When a mower noses into a bank, its curved front rim can take 915 N upward, and two ribs under the 3 mm deck have to carry that back to the engine's pedestal, whose feet are bolted on top of the deck from 170 mm ahead of the blade axis rearward. Each rib stands 150 mm to one side of that axis, meets the inside of the 30 mm deep rim 496 mm ahead of it, and crosses a stiffener 4 mm thick and 30 mm deep that lies 210 mm ahead. Rotating blade bolts pass 57 mm below the deck's underside and need 10 mm of clearance; clippings and stones fly about, and 1,200 ribs are needed a year.

At the stiffener, 286 mm behind the rim, the bending is 458 × 0.286 = 131 N m. So the rib is 20 mm deep at the rim, 40 mm at the stiffener and 6 mm at its tail, which ends 75 mm behind the blade axis, well under the pedestal's foot. The fading tail avoids a hard stop in the deck. At 40 mm it stays 17 mm above the blade bolts.

The stiffener runs through unbroken, so the rib straddles it with a slot 4.3 mm wide and 30.15 mm deep. Below the slot 9.85 mm of rib remains. With the deck as the other flange, 37 mm away, that strip carries 131 / 0.037 = 3.5 kN, or about 120 MPa. This is the rib's weakest place, and the welds to the stiffener relieve it. The profile is laser-cut from 3 mm S235; a shape that varies along its length costs no more than a straight one.

The model, in CadQuery:

```python
"""Bow rib. Carries the bow back to the pedestal; its slot straddles the front brace.
Drawn lying on its side: x runs rearward from the blade axis, y is up, and the deck's underside is y = 202."""

from math import sqrt
import cadquery as cq

PLATE = 4
WELD_GAP = 0.15
DECK_T = 3
DECK_TOP = 205
BOW_Y = 68
BOW_R = 587
RIM_HEIGHT = 30
DECK_BRACES_Y = (-210, 210)
BOW_RIB_X, BOW_RIB_REAR, BOW_RIB_DEPTHS, BOW_RIB_FLAT = 150, 75, (20, 40, 6), 40  # deep at the rim, at the front brace and at its end


top, brace, slot = DECK_TOP - DECK_T, DECK_BRACES_Y[0], PLATE / 2 + WELD_GAP
front = BOW_Y - sqrt((BOW_R - DECK_T) ** 2 - (BOW_RIB_X + DECK_T / 2) ** 2) + WELD_GAP
nose, belly, tail = [top - depth for depth in BOW_RIB_DEPTHS]
floor = top - RIM_HEIGHT - WELD_GAP

result = (
    cq.Workplane("XY")
    .polyline([
        (front, top), (front, nose),
        (brace - BOW_RIB_FLAT / 2, belly), (brace + BOW_RIB_FLAT / 2, belly),
        (BOW_RIB_REAR, tail), (BOW_RIB_REAR, top),
        (brace + slot, top), (brace + slot, floor), (brace - slot, floor), (brace - slot, top),
    ])
    .close()
    .extrude(DECK_T)
    .edges(cq.selectors.NearestToPointSelector((BOW_RIB_REAR, tail, DECK_T / 2)))
    .fillet(3)
    .edges("|Z")
    .edges(cq.selectors.BoxSelector((brace - PLATE, top - 1, -1), (brace + PLATE, top + 1, DECK_T + 1)))
    .fillet(2)
)
```
